About half of a server processor's 205 W leaves through this block of fins, which stands in the middle of the heatsink between two other blocks.

Positions are from the centre of the base's top face, x along the air, z up.

1. Width between the neighbouring blocks: 36 mm. The base is 113 mm long, and the top may reach z = 65.
2. Air comes along x at 3 m/s.
3. Five heat pipes cross the block at right angles to the air. Their round 6 mm upper legs lie at x = 0 and ±30, z = 43.5, and at x = ±15, z = 30. They are pushed through before soldering.
4. Their lower legs lie on the base at the same x, pressed flat to 7.7 x 3 mm, and must be held down while the solder melts.
5. A label is stuck on top, over x = ±32.5.
6. Mass counts: the whole heatsink may weigh 600 g.
7. 20,000 blocks a year.

Mass rules out copper, so the fins are aluminium 1050 strip, 0.3 mm thick and nickel plated for solder. Twenty-four at 1.5 mm pitch fill the 36 mm and leave 80% of the face open. They run 112 mm, nearly the full base, and stand 59.5 mm tall.

Each fin has five collars with 6.2 mm holes. The pipes slide through dry, and the 0.1 mm all round fills with solder. A notch 2 mm wide opens above each pipe, so paste can be laid along it after the pipes are in.

At the foot, arches 8.2 mm wide and 3 mm high straddle the flat legs. Their folded flanges press the legs down during reflow and give the solder a face. The rest of the foot is flanged too.

One long flange along the top carries both rows of claws that lock the fins together, and it gives the label a closed surface.

CAD program (CadQuery, mm):

```python
"""Middle fins. Here y is up from the base's top face and z runs along the pipes, with the base's centre at z = 18."""

import cadquery as cq

FIN_T, PITCH, FIN_H, FIN_R = 0.3, 1.5, 59.5, 2.5
MIDDLE_FINS = 24
LONG_L = 112
LOCK_X, LOCK_W = 35.7, 6.2  # zipper lock: two claws of each fin hook behind the dovetail of the next
DOVETAIL_W, NECK_W, CLAW_L, SEAM, LOCK_RELIEF = 3, 2, 0.8, 0.05, 0.6
PASTE_W, PASTE_RISE, PASTE_R = 2, 5.6, 0.5  # keyhole notch through each collar: solder paste is laid along it, on the pipe
PIPE_D = 6
PIPE_PLAY = 0.1
PIPE_PITCH = 15
TALL_H = 43.5
SHORT_H = 30
FLAT_H = 3
ARCH_W, ARCH_R = 8.2, 1.2
TALL = [(i * PIPE_PITCH, TALL_H) for i in (-2, 0, 2)]
SHORT = [(i * PIPE_PITCH, SHORT_H) for i in (-1, 1)]


def both_sides(half):
    return half + [(-x, *rest) for x, *rest in half[::-1]]


def copies(body, points):
    """The body repeated at each point."""
    return cq.Workplane("XY").pushPoints(points).eachpoint(lambda loc: body.val().moved(loc))


count = MIDDLE_FINS
depth = count * PITCH
collars = sorted(TALL + SHORT)
locks = (LOCK_X, -LOCK_X)

# one fin, with a notch in its top edge beside each lock
relief_x = LOCK_X + (LOCK_W + LOCK_RELIEF) / 2
reliefs = (
    cq.Workplane("XY")
    .pushPoints([(relief_x, FIN_H - LOCK_RELIEF / 2), (-relief_x, FIN_H - LOCK_RELIEF / 2)])
    .rect(LOCK_RELIEF, LOCK_RELIEF)
    .extrude(FIN_T)
)
plate = (
    cq.Workplane("XY")
    .box(LONG_L, FIN_H, FIN_T, centered=(True, False, False))
    .edges("|Z and >Y")
    .fillet(FIN_R)
    .cut(reliefs)
)

# foot flange and fins, with an arch over each pipe's flat leg
arch = (
    cq.Workplane("XY")
    .box(ARCH_W, FLAT_H, depth, centered=(True, False, False))
    .edges("|Z and >Y")
    .fillet(ARCH_R)
)
pack = (
    cq.Workplane("XY")
    .box(LONG_L, FIN_T, depth, centered=(True, False, False))
    .union(copies(plate, [(0, 0, i * PITCH) for i in range(count)]))
    .cut(copies(arch, [(x, 0) for x, _ in collars]))
)

# the arch's flange lies on the pipe's flat leg and presses it down in the oven
arch_flanges = (
    cq.Workplane("XY")
    .pushPoints([(x, FLAT_H + FIN_T / 2) for x, _ in collars])
    .rect(ARCH_W - 2 * ARCH_R, FIN_T)
    .extrude(depth)
)
# one flange carries both locks, under the label
top_flange = (
    cq.Workplane("XY")
    .center(0, FIN_H - FIN_T / 2)
    .rect(2 * LOCK_X + LOCK_W, FIN_T)
    .extrude(depth)
)
sleeves = (
    cq.Workplane("XY")
    .pushPoints(collars)
    .circle(PIPE_D / 2 + PIPE_PLAY + FIN_T)
    .extrude(depth)
)
pack = pack.union(arch_flanges).union(top_flange).union(sleeves)

# keyholes
bores = cq.Workplane("XY").pushPoints(collars).circle(PIPE_D / 2 + PIPE_PLAY).extrude(depth)
notch = (
    cq.Workplane("XY")
    .box(PASTE_W, PASTE_RISE, depth, centered=(True, False, False))
    .edges("|Z")
    .fillet(PASTE_R)
)
pack = pack.cut(bores).cut(copies(notch, collars))

# the seam between claws and dovetail
dovetail = [(LOCK_W / 2, CLAW_L), (NECK_W / 2, CLAW_L), (DOVETAIL_W / 2, 0)]
claws = [(LOCK_W / 2, CLAW_L - SEAM), (NECK_W / 2 + 2 * SEAM, CLAW_L - SEAM), (DOVETAIL_W / 2 + 2 * SEAM, -SEAM)]
seam = (
    cq.Workplane("XZ", origin=(0, FIN_H, 0))
    .polyline(both_sides(dovetail) + both_sides(claws)[::-1])
    .close()
    .extrude(FIN_T)
)
pack = pack.cut(copies(seam, [(x, 0, i * PITCH) for x in locks for i in range(1, count)]))

result = pack
```
